A survey drone's right wing slides off for transport. This rib is the body's side of that joint; 1,000 a year.

Datum: mating plane, and the wing section's leading edge. Millimetres aft, then up.

- Section: chord 315, 13% thick, 4% camber at 40%, trailing edge 3. The body's fairing starts 11 inboard.
- Carrying tubes end 2 inboard of the plane: 22 across at 88, 15.5; 12 across at 198, 15.5. Joiners of 19.9 and 9.9 slide through them. A jig sets the tubes' spacing; allow the rear one 1 fore and aft.
- Wing's latch pin, 5 across, at 235, 10.5. Its button is 10 wide, from 3.8 below the pin to 6 above, with a 5 wide stem out through the top; it travels 1.5 down on a spring 3.6 across, 5.6 long.
- Socket at 50, 9: body 33 x 12 x 9.5, flange 4.2 deep, screws 41 apart, floating 0.4.
- Loads: 118 N lift, 20 N pull-off.

So many seats in one thin piece call for injection moulding. Nylon is tough enough for a latch that is used at every rigging.

The rib is an open tray: a 2 mm web on the mating plane and a 1.8 mm rim round the wing section, filling the 11 mm up to the fairing. All its pockets open inboard or at the mating face, so the mould needs no side action.

Collars 1.75 mm thick hold the carrying tubes. The tubes stop against the web, while smaller holes let the joiners pass. The rear seat and its hole are 1 mm longer fore and aft, which leaves the spacing to the jig.

The button runs in a guide with 0.2 mm of play each side. Shoulders stop it after 1.5 mm, and a narrow well below holds the spring. A recess sinks the socket's flange 4.2 mm, with two screw bosses behind it. Its opening is 0.5 mm larger all round than the socket, so the socket can float.

The model, in FreeCAD:

```python
"""Body rib right. x runs outboard from the aircraft's middle, with the mating plane at x = 129; y runs forward from the wing section's leading edge,
so that places aft of it are negative; z is up."""

import math
import FreeCAD as App
import Part
from FreeCAD import Vector

WING = (0, -315, 0.13, 0.04)  # nose, tail, thickness, camber
TRAILING_EDGE = 3  # blunt, so that the foam beads fill it when the wing is moulded
MAIN_SPAR = (-88, 15.5, 22)  # y, z, d
REAR_SPAR = (-198, 15.5, 12)
TUBE_WALL = 1
SPAR_FLOAT = 1  # the rear tubes' seats are so much longer fore and aft, so that the bonding jig alone sets the tubes' pitch
ROOT_X, RIB_WIDTH = 129, 11
LATCH, PLUG = (-235, 10.5), (-50, 9)
RIB_WEB = 2
RIB_RIM = 1.8
LATCH_PIN = 5
LATCH_TRAVEL = 1.5
BUTTON = 5
BUTTON_BODY = (10, -3.8, 6)
GLUE_PLAY = 0.2  # play of bonded round seats
SPRING_D, SPRING_FITTED = 3.6, 5.6
COMBO, COMBO_SCREWS = (33, 12, 9.5), 41  # blind-mate connectors
COMBO_SEAT = 4.2
COMBO_FLOAT = 0.4


def foil_point(u, nose, tail, thick, camber, edge=TRAILING_EDGE):
    """(y, z) on a NACA four-digit section; u runs from -1, under the trailing edge, round the nose to 1."""
    f, chord = u * u, nose - tail
    half = 5 * thick * (0.2969 * abs(u) - 0.126 * f - 0.3516 * f ** 2 + 0.2843 * f ** 3 - 0.1036 * f ** 4)
    mean = camber * (1 - ((f - 0.4) / (0.4 if f < 0.4 else 0.6)) ** 2)
    return nose - f * chord, mean * chord + math.copysign(half * chord + edge / 2 * f, u)


def closed_spline(points):
    curve = Part.BSplineCurve()
    curve.interpolate(Points=points, Parameters=[float(k) for k in range(len(points))])
    return Part.Wire([curve.toShape(), Part.LineSegment(points[-1], points[0]).toShape()])


def foil(x, *section, grow=0, reach=1):
    """A section's outline at x, grown all round; under 1, reach stops it short of the trailing edge."""
    points = []
    for k in range(-12, 13):
        u = reach * k / 12
        a, p, b = (Vector(x, *foil_point(u + step, *section)) for step in (-0.001, 0, 0.001))
        points.append(p + (b - a).normalize().cross(Vector(1, 0, 0)) * grow)
    return closed_spline(points)


def corners(u0, u1, v0, v1):
    return [(u0, v0), (u1, v0), (u1, v1), (u0, v1)]


def centred(u, v, width, height):
    return corners(u - width / 2, u + width / 2, v - height / 2, v + height / 2)


def both_halves(points):
    """An outline from its right half."""
    return points + [(-u, v) for u, v in reversed(points) if u]


def outline_of(points, x, radius=0, grow=0):
    """A counterclockwise polygon of (y, z) points at x, its sides moved outward by grow; with radius, its square corners are round."""
    points = [Vector(x, y, z) for y, z in points]
    sides = [(b - a).normalize() for a, b in zip(points, points[1:] + points[:1])]
    normals = [side.cross(Vector(1, 0, 0)) for side in sides]
    points = [p + (m + n) * (grow / (1 + m.dot(n))) for p, m, n in zip(points, normals[-1:] + normals, normals)]
    if not radius:
        return Part.makePolygon(points + points[:1])
    arcs = []
    for p, a, b in zip(points, sides[-1:] + sides, sides):
        middle = p + (b - a) * (radius - radius / math.sqrt(2))
        arcs.append((p - a * radius, middle, p + b * radius))
    edges = []
    for arc, following in zip(arcs, arcs[1:] + arcs[:1]):
        edges += [Part.Arc(*arc).toShape(), Part.LineSegment(arc[2], following[0]).toShape()]
    return Part.Wire(edges)


def drafted(points, floor, mouth, radius=0, draft=0, grow=0):
    """A prism along x that has this outline at floor and widens toward mouth."""
    ends = (floor, grow), (mouth, grow + abs(mouth - floor) * math.tan(math.radians(draft)))
    return Part.makeLoft([outline_of(points, x, radius, more) for x, more in ends], True, True)


def cone(centre, d, floor, mouth, draft=0):
    """A round pin or hole along x, d across at floor, that widens toward mouth."""
    depth = abs(mouth - floor)
    if draft:
        solid = Part.makeCone(d / 2, d / 2 + depth * math.tan(math.radians(draft)), depth)
    else:
        solid = Part.makeCylinder(d / 2, depth)
    turn = App.Rotation(Vector(0, 1, 0.6), Vector(), Vector(mouth - floor, 0, 0), "ZXY")
    solid.Placement = App.Placement(Vector(floor, *centre), turn)
    return solid


def slot(centre, x, across, longer):
    """A slot's outline at x, with its round ends fore and aft."""
    (y, z), r, half = centre, across / 2, longer / 2
    a, b = Vector(x, y - half, z - r), Vector(x, y + half, z - r)
    c, d = Vector(x, y + half, z + r), Vector(x, y - half, z + r)
    return Part.Wire([
        Part.LineSegment(a, b).toShape(),
        Part.Arc(b, Vector(x, y + half + r, z), c).toShape(),
        Part.LineSegment(c, d).toShape(),
        Part.Arc(d, Vector(x, y - half - r, z), a).toShape(),
    ])


def spar_seat(centre, d, floor, mouth, draft, longer=0):
    """A seat along x for a bonded tube, which may be longer fore and aft."""
    if not longer:
        return cone(centre, d, floor, mouth, draft)
    ends = (floor, d), (mouth, d + 2 * abs(mouth - floor) * math.tan(math.radians(draft)))
    return Part.makeLoft([slot(centre, x, across, longer) for x, across in ends], True, True)


def at(depth):
    return ROOT_X - depth


def rib_section(start, end, inset):
    """The root's section less inset, between two distances from the mating plane; it widens away from it."""
    nose, tail = WING[:2]
    reach = math.sqrt(1 - 4 * inset / (nose - tail))
    ends = [(at(d), 0.2 + 0.02 * d - inset) for d in (start, end)]
    return Part.makeLoft([foil(x, *WING, grow=grow, reach=reach) for x, grow in ends], True, True)


def button_way():
    """In the inboard rib: the spring's well, the shoulders that stop the button, its guide, and its way out through the rim."""
    (y, z), (width, low, high) = LATCH, BUTTON_BODY
    well, body, stem, stop = SPRING_D / 2 + 0.3, width / 2 + 0.2, BUTTON / 2 + 0.2, low - LATCH_TRAVEL - 0.05
    half = [(well, low - SPRING_FITTED), (well, stop), (body, stop), (body, high), (stem, high), (stem, 16)]
    return drafted([(y + u, z + v) for u, v in both_halves(half)], at(RIB_WEB), at(RIB_WIDTH + 1), draft=0.6)


def connector_well(wall=0):
    """The recess that a connector is screwed into from the mating face, which is x = 0; with wall, its outside."""
    outline = centred(0, 0, COMBO_SCREWS + 8, COMBO[1] + 1.4)
    return drafted(outline, -COMBO_SEAT - wall, -0.5 if wall else 1, radius=4 + wall, draft=1, grow=wall)


def connector_seat(place):
    """What the seat of a connector adds to a rib or frame, and what it then takes away."""
    screws = [(y, 0) for y in (-COMBO_SCREWS / 2, COMBO_SCREWS / 2)]
    solids = [connector_well(1.4), *(cone(screw, 4.8, -COMBO[2], -COMBO_SEAT - 1, 0.6) for screw in screws)]
    hollows = [connector_well(), drafted(centred(0, 0, *COMBO[:2]), -COMBO_SEAT - 2, 0, grow=COMBO_FLOAT + 0.1), *(cone(screw, 1.7, -COMBO[2], 0) for screw in screws)]
    return [solid.translated(place) for solid in solids], [hollow.translated(place) for hollow in hollows]


def root_rib():
    """A tray in the root's outline, with its web on the mating plane."""
    width, (pin_y, pin_z) = RIB_WIDTH, LATCH
    rib = rib_section(0, width, 0)
    rib = rib.cut(rib_section(RIB_WEB, width + 1, RIB_RIM))
    for (y, z, d), longer in ((MAIN_SPAR, 0), (REAR_SPAR, SPAR_FLOAT)):
        centre = (y, z)
        rib = rib.fuse(spar_seat(centre, d + 3.6, at(width), at(1), 0.6, longer))
        rib = rib.cut(spar_seat(centre, d + GLUE_PLAY / 2, at(RIB_WEB), at(width + 1), 0.5, longer))
        rib = rib.cut(spar_seat(centre, d - 2 * TUBE_WALL + 0.4, at(-1), at(RIB_WEB + 1), 0, longer))
    within = rib_section(0.5, width + 1, RIB_RIM / 2)
    guide = both_halves([(3.6, -10.8), (3.6, -6.9), (6.7, -6.9), (6.7, 7.5), (4.2, 7.5), (4.2, 15)])
    rib = rib.fuse(within.common(drafted([(pin_y + u, pin_z + v) for u, v in guide], at(width), at(1), draft=0.6)))
    rib = rib.cut(button_way())
    rib = rib.cut(cone(LATCH, LATCH_PIN + 0.4, at(-1), at(RIB_WEB + 1)))
    solids, hollows = connector_seat(Vector(ROOT_X, *PLUG))
    return rib.fuse(solids).cut(hollows).removeSplitter()


result = root_rib()
Part.show(result)
```
